- Two hinges join the halves of a belt cover made of 1 mm steel sheet. On each half, this part backs the hinges, so that they do not buckle the sheet or tear out.
- Datum: the midpoint between the hinges, along the cover's edge.
- Hinge screws: M3x5, at -227, -183, 183 and 227 mm, all on one line. The hinge leaf is 2 mm thick and lies on this part; its edge is 7 mm beyond the screws.
- The sheet has 4 mm holes at the same places.
- Earth stud: M5x8 weld stud at the datum, on the screws' line and on the face away from the sheet. A wire between the studs of the two halves earths the cover's moving half.
- Flat room on the sheet between cover wall and hinge knuckle: 21 mm wide.
- Each hinge resists with 1.5 N·m of friction whenever the cover moves.
- The cover is painted. Two per machine, 3,000 a year.

Sheet of 1 mm holds two turns of an M3 thread. The hinge's friction pries at the screws with 1,500 / 7 = 214 N, about 107 N each, on every opening. A strip 3 mm thick gives six turns, and the 5 mm screw fills them exactly after the 2 mm leaf.

One long strip serves both hinges instead of two short pads. It spreads their torque along the sheet and fixes the distance between them. At 510 mm it runs 28 mm past the outer screws. Its 18 mm width leaves 2 mm to the cover's wall and 1 mm to the knuckle.

I use mild steel S235, which spot-welds to the cover's sheet. It is laser cut with 3 mm corners, then drilled and tapped in four places. The earth stud is welded on before painting. The stud and the four threads are masked when the cover is powder coated, so that the earth wire's terminal meets bare metal. The hole pattern is symmetrical, so the same piece fits both halves either way round.

The part in FreeCAD (millimetres):

```python
"""Hinge rail."""

import FreeCAD as App
import Part
from FreeCAD import Vector

HINGE_Y = (-300, 110)
RAIL_Y, RAIL_W, RAIL_L, RAIL_T = sum(HINGE_Y) / 2, 18, 510, 3  # rails spread the hinges' torque along the sheet
HINGE_HOLES = (-22, 22)

RAIL_BORES = [(0, y + dy - RAIL_Y) for y in HINGE_Y for dy in HINGE_HOLES]

rail = Part.makeBox(RAIL_W, RAIL_L, RAIL_T, Vector(-RAIL_W / 2, -RAIL_L / 2, 0))
corners = [e for e in rail.Edges if e.BoundBox.ZLength > RAIL_T / 2]
rail = rail.makeFillet(3, corners)

for x, y in RAIL_BORES:
    rail = rail.cut(Part.makeCylinder(3 / 2, RAIL_T + 2, Vector(x, y, -1)))  # tap M3

result = rail
Part.show(result)
```
